- Carries the lens of a laser engraving head and focuses it when turned by hand.
- Datum: the lower rim of the seat that it screws into, on the laser axis.
- Seat: M9 x 0.5 thread, 13 mm long, opening downward.
- Lens: 6.35 mm diameter, 3 mm thick, glued in. Its upper face sits 10 mm above the rim, and moves about 1 mm up or down from there.
- A spring, 8 mm outside with 0.6 mm wire, pushes on the barrel's upper end to take out thread play. It must not touch the lens.
- Below the lens the light needs a 5 mm opening.
- Room: 10 mm below the rim, where the machine's frame passes.
- Smoky air; stray light should not be reflected. 2,000 a year.

Thread, lens pocket and light path must share one axis, so the part is turned from aluminium bar. Black anodising cuts reflections.

It is 17 mm long. The lens sits in a 6.4 x 3 mm pocket at the upper end, on the step down to the 5 mm bore. The rim left round the pocket is where the spring sits, its inside 6.8 mm wide and so clear of the glass. The thread runs for 10 mm; one turn moves the lens 0.5 mm.

The finger ring is 13 mm across and 5.5 mm high. At the nominal focus it ends 7 mm below the seat's rim, inside the room, with 1.5 mm above it for upward focus. Between ring and thread, an 8.2 mm groove, 1.5 mm wide, gives the threading tool somewhere to run out.

The model, in CadQuery:

```python
"""Lens barrel; z = 0 is its lower end, 7 mm below the seat's rim at the nominal focus."""

import cadquery as cq

LENS_THREAD = 9
RING_D = 13
RING_L = 5.5
BARREL_L = 17
BARREL_BORE = 5
LENS_D = 6.4
LENS_T = 3
BARREL_EDGE, RELIEF_D, RELIEF_W = 0.3, 8.2, 1.5


def turned(points):
    """A solid turned about z, from the (radius, z) points of its half section."""
    return cq.Workplane("XZ").polyline(points).close().revolve(360, (0, 0, 0), (0, 1, 0))


barrel = turned([(BARREL_BORE / 2, 0), (RING_D / 2 - BARREL_EDGE, 0), (RING_D / 2, BARREL_EDGE), (RING_D / 2, RING_L), (RELIEF_D / 2, RING_L), (RELIEF_D / 2, RING_L + RELIEF_W),
                 (LENS_THREAD / 2, RING_L + RELIEF_W), (LENS_THREAD / 2, BARREL_L - BARREL_EDGE), (LENS_THREAD / 2 - BARREL_EDGE, BARREL_L), (LENS_D / 2, BARREL_L),
                 (LENS_D / 2, BARREL_L - LENS_T), (BARREL_BORE / 2, BARREL_L - LENS_T)])

result = barrel
```
